Left side wall of a sealed duct crawler, 200 a year. Datum: y astern from the middle road roller, z up from the duct floor. It stands between the body's inside, 44 mm off centre, and the track at 50.5.

Edges seal at z 13.3 (floor), z 119 (lid) and y -121.5 (apron); the rear is y 123. M3 screws enter them at y -90, -56, -20, -8, 48, 104 (lid); -60, -20, 20, 43, 103 (floor); z 95 (apron).

Mates (y, z):
- Nose, its face at y -93 up to z 71.5 and at y -121.5 above: M4 (-83, 35), (-83, 68.5), 4 mm dowel (-83, 45).
- Rear wall: M4 (117, 48), (117, 110), dowel (117, 68).
- Gearmotor inside: 14 mm pilot (-103, 95), 1.8 mm high; M4 at y -113 and -73, z 81 and 109. Its shaft's lip seal, 8 × 14 × 4, goes into the same bore from outside.
- 8 mm roller axles, M5: (-84, 20.6), (0, 20.6), (84, 20.6), (22, 104.5).
- Lift stays, 8 mm pilots: (-70, 66), (-25, 66); they bring in 100 N knocks.
- Board rail, M3: (24, 81), (60, 81). Motor driver, M3: (-8, 48), (36, 48).
- Belt tensioner outside: steel slide 18 × 3 along z 95, from y 44 astern; its 9 × 1.5 bolt head travels y 89 to 100.

The wall is a flat piece with many seats, so it is laser cut from 6 mm 6061-T6, milled for the seats and drilled on edge in a jig. An M3 thread in the edge leaves 1.5 mm of metal on each side.

The tensioner must not open the sealed body. Its slide lies in a recess 3 mm deep and 18.3 mm wide, open at the rear edge. The bolt head runs in a blind groove 1.8 mm deeper, which still leaves a 1.2 mm skin.

Each roller axle centres in an 8 mm seat 1.5 mm deep, and its M5 screw is countersunk from inside. Screws for nose, rear wall, motor, rail and driver are countersunk from outside, so their heads don't stand into the track. The motor's 14 mm bore goes right through and also holds the shaft seal: pilot and seal take 5.8 of its 6 mm. Dowel holes are reamed to 4.05 mm and the stays' holes to 8 mm, so that these place the nose, the rear wall and the stays. Each block has one dowel per wall, so the countersunk screws keep it from turning. The top front corner has an 11 mm radius for the apron to bend round.

The part in CadQuery (millimetres):

```python
"""Left wall: the right wall with holes added for the lift stays and the motor driver, then mirrored.

The program's x is the brief's y, and its y is the brief's z. The inside lies on z = 0; the outside lies on z = 6 until
the wall is mirrored, and then on z = -6.
"""

import math
import cadquery as cq

PITCH = {3: 0.5, 4: 0.7, 5: 0.8, 6: 1}
CLEARANCE = {3: 3.4, 4: 4.5, 5: 5.5}
SUNK_HEAD = {3: 6.72, 4: 8.96, 5: 11.2}  # ISO 10642
lead_in = 0.3
wall_t = 6
deck_z = 12.5
gasket_t, gasket_squeeze = 1, 0.2  # silicone on the floor
sill_z = deck_z + gasket_t - gasket_squeeze
wall_top = 119
wall_front, wall_chin = -121.5, -91.5
brow_z = 71.5
shoulder_r = 11
rear_y, rear_t = 123, 12
nose_joint_y, rear_joint_y = -83, rear_y - rear_t / 2
wall_screws = [(nose_joint_y, 35), (nose_joint_y, 68.5), (rear_joint_y, 48), (rear_joint_y, 110)]
wall_dowels = [(nose_joint_y, 45), (rear_joint_y, 68)]
floor_screws_y = (-60, -20, 20, 43, 103)  # clear of the rollers, and of the suction skirt under the floor from y 48 to 93
cowl_screws_y, lid_screws_y = (-90, -56, -20), (-8, 48, 104)
belt_pitch = 8
belt_teeth = 81
belt_tip = 4.1
belt_back = 1.5
tread_t = 4
drive_y, drive_z = -103, 95
sprocket_teeth = 20
sprocket_r = sprocket_teeth * belt_pitch / math.tau
roller_d = 22
idler_d = 40
road_pitch = 84
road_z = roller_d / 2 + belt_tip + belt_back + tread_t
support_y, idler_z = 22, 95
idler_travel = (-6, 5)
axle_d = 8
axle_pilot = 1.5
slide_front, slide_w, slide_t, slide_r, slide_play = -45, 18, 3, 7, 0.15  # the long slide lies in a blind recess, and keeps the idler square while the jack screw draws it back
bolt_room = (10, 1.8)
worm_holes = [(u, v) for u in (-10, 30) for v in (-14, 14)]
worm_pilot_d = 14
stays = [(-70, 66), (-25, 66)]
stay_pilot_d = 8
driver_yz = (14, 48)
driver_screws_y = (-22, 22)
board_y = 42
rail_size = 10
rail_top = 86
rail_screws_y = (-18, 18)


def polar(r, angle, about=(0, 0)):
    return (about[0] + r * math.cos(math.radians(angle)), about[1] + r * math.sin(math.radians(angle)))


def belt_circles(tension_y):
    """Middle and pitch radius of the four corner wheels, in the order in which the belt passes them."""
    road_r = roller_d / 2 + belt_tip
    return [((drive_y, drive_z), sprocket_r), ((-road_pitch, road_z), road_r), ((road_pitch, road_z), road_r), ((tension_y, idler_z), idler_d / 2 + belt_tip)]


def belt_wraps(tension_y):
    """For each corner wheel: middle, pitch radius, the angles at which the belt meets and leaves it, and the free run that follows."""
    wheels, leaves, runs = belt_circles(tension_y), [], []
    for (a, ra), (b, rb) in zip(wheels, wheels[1:] + wheels[:1]):
        leaves.append(math.degrees(math.atan2(b[1] - a[1], b[0] - a[0]) - math.acos((ra - rb) / math.dist(a, b))))
        runs.append(math.sqrt(math.dist(a, b) ** 2 - (ra - rb) ** 2))
    return [(c, r, leaves[k - 1] % 360, leaves[k - 1] % 360 + (leaves[k] - leaves[k - 1]) % 360, runs[k]) for k, (c, r) in enumerate(wheels)]


def taut_idler_y():
    """Where the tension idler stands when the belt is taut."""
    y = road_pitch
    for _ in range(30):
        y += (belt_teeth * belt_pitch - sum(r * math.radians(b - a) + run for _, r, a, b, run in belt_wraps(y))) / 2
    return y


idler_y = taut_idler_y()
top_run = belt_wraps(idler_y)[0][2]
top_touch = polar(sprocket_r - belt_tip - roller_d / 2, top_run, (drive_y, drive_z))
support_z = top_touch[1] - (support_y - top_touch[0]) / math.tan(math.radians(top_run))
roller_axes = [(-road_pitch, road_z), (0, road_z), (road_pitch, road_z), (support_y, support_z)]


def sunk(size):
    """A clearance hole for a countersunk screw: bore, head and angle."""
    return CLEARANCE[size], SUNK_HEAD[size], 90


def reamed(d):
    """A reamed hole with a lead-in: bore, mouth and angle."""
    return d, d + 2 * lead_in, 90


def tapped(size, length):
    """The cutter for a blind tapped hole that runs from the origin along -y and ends in the drill's point."""
    r, drill_r = size / 2, (size - PITCH[size]) / 2
    depth = length + 2 * PITCH[size]
    return (
        cq.Workplane("XY")
        .polyline([
            (0, 0.3),
            (r + lead_in, 0.3),
            (r + lead_in, 0),
            (r, -lead_in),
            (r, -length),
            (drill_r, -length),
            (drill_r, -depth),
            (0, -depth - 0.6 * drill_r),
        ])
        .close()
        .revolve(360, (0, 0), (0, 1))
    )


wall = (
    cq.Workplane("XY")
    .polyline([(wall_chin, sill_z), (rear_y, sill_z), (rear_y, wall_top), (wall_front, wall_top), (wall_front, brow_z), (wall_chin, brow_z)])
    .close()
    .extrude(wall_t)
    .edges(cq.selectors.NearestToPointSelector((wall_front, wall_top, wall_t / 2)))
    .fillet(shoulder_r)
    .edges(cq.selectors.NearestToPointSelector((wall_chin, brow_z, wall_t / 2)))
    .fillet(4)
)

# Open at the wall's rear edge.
slide_recess = (
    cq.Workplane("XY")
    .box(rear_y - idler_y - slide_front + 2 * slide_w, slide_w + 2 * slide_play, slide_t, centered=(False, True, False))
    .edges("|Z")
    .fillet(slide_r)
    .translate((idler_y + idler_travel[0] + slide_front - 1, idler_z, wall_t - slide_t))
)

# Outside: axle pilots, slide recess and bolt groove, then the holes
wall = (
    wall.faces(">Z")
    .workplane(origin=(0, 0, 0))
    .pushPoints(roller_axes)
    .circle(axle_d / 2)
    .cutBlind(-axle_pilot)
    .cut(slide_recess)
    .pushPoints([(idler_y + sum(idler_travel) / 2, idler_z)])
    .slot2D(idler_travel[1] - idler_travel[0] + bolt_room[0], bolt_room[0])
    .cutBlind(-(slide_t + bolt_room[1]))
    .pushPoints(wall_screws + [(drive_y + u, drive_z + v) for u, v in worm_holes])
    .cskHole(*sunk(4))
    .pushPoints([(board_y + y, rail_top - rail_size / 2) for y in rail_screws_y])
    .cskHole(*sunk(3))
    .pushPoints(wall_dowels)
    .cskHole(*reamed(4.05))
    .pushPoints([(drive_y, drive_z)])
    .cskHole(*reamed(worm_pilot_d))
    .pushPoints(stays)
    .cskHole(*reamed(stay_pilot_d))
    .pushPoints([(driver_yz[0] + y, driver_yz[1]) for y in driver_screws_y])
    .cskHole(*sunk(3))
)

# Inside: the axle screws; seen from here, the workplane's y points down
wall = (
    wall.faces("<Z")
    .workplane(origin=(0, 0, 0))
    .pushPoints([(y, -z) for y, z in roller_axes])
    .cskHole(*sunk(5))
)

# Edges: top, front and sill
edge_hole = tapped(3, 7)
for y in cowl_screws_y + lid_screws_y:
    wall = wall.cut(edge_hole.translate((y, wall_top, wall_t / 2)))
wall = wall.cut(edge_hole.rotate((0, 0, 0), (0, 0, 1), 90).translate((wall_front, drive_z, wall_t / 2)))
for y in floor_screws_y:
    wall = wall.cut(edge_hole.rotate((0, 0, 0), (0, 0, 1), 180).translate((y, sill_z, wall_t / 2)))

result = wall.mirror("XY")
```
